Three identical beams run lengthwise between two cross beams of a simulator's moving frame. The datum is the floor under its middle, y forward, with the frame parked.

The cross beams' facing sides are at y = -202 and y = 425. Both reach from z = 775 to z = 865. The new beams sit at x = 0 and x = ±385. Cables and the car's floor lie above z = 865, so nothing may stand higher. Bracket plates for the legs are attached underneath, at z = 775, and reach under both a cross beam and our beam.

The hardest-worked one is at x = 0. Two legs there push with 20.8 kN upward and 6.9 kN forward, at y = 490 and z = 720; the cross beam, centred on y = 445 and z = 820, resists the force but little twist. Annual need: 15.

Since the cross beam resists little twist, this beam must take the moment of the leg pair: 20.8 × 45 + 6.9 × 100 = 1630 N m. That calls for depth, and the cross beams offer 90 mm of it.

A 40 × 90 × 4 mm S355 tube on edge has a section modulus of about 20 cm³, so it sees about 81 MPa. Laid flat it would rise no higher, but it would be much weaker in this direction and could not meet both the plate below and the frame's top.

Using the full 90 mm puts the underside level with the cross beams, so the bracket plate lies flat on both and can be welded to both. The 40 mm width gives the plate a seat.

Each beam is sawn square to 627 mm, the distance between the cross beams. With no holes or mitres, all three positions take the same piece.

The model, in CadQuery:

```python
"""Front long beam, drawn in its own place: the origin is the middle of its rear end, x runs forward along it, and z is up."""

import cadquery as cq

BEAM_TUBE = (40, 90, 4, 6)
BEAM_Y = (-700, -222, 445)

w, h, wall, r = BEAM_TUBE
length = BEAM_Y[2] - BEAM_Y[1] - w

bore = (
    cq.Workplane("YZ")
    .rect(w - 2 * wall, h - 2 * wall)
    .extrude(length)
    .edges("|X")
    .fillet(r - wall)
)
tube = (
    cq.Workplane("YZ")
    .rect(w, h)
    .extrude(length)
    .edges("|X")
    .fillet(r)
    .cut(bore)
)

result = tube
```
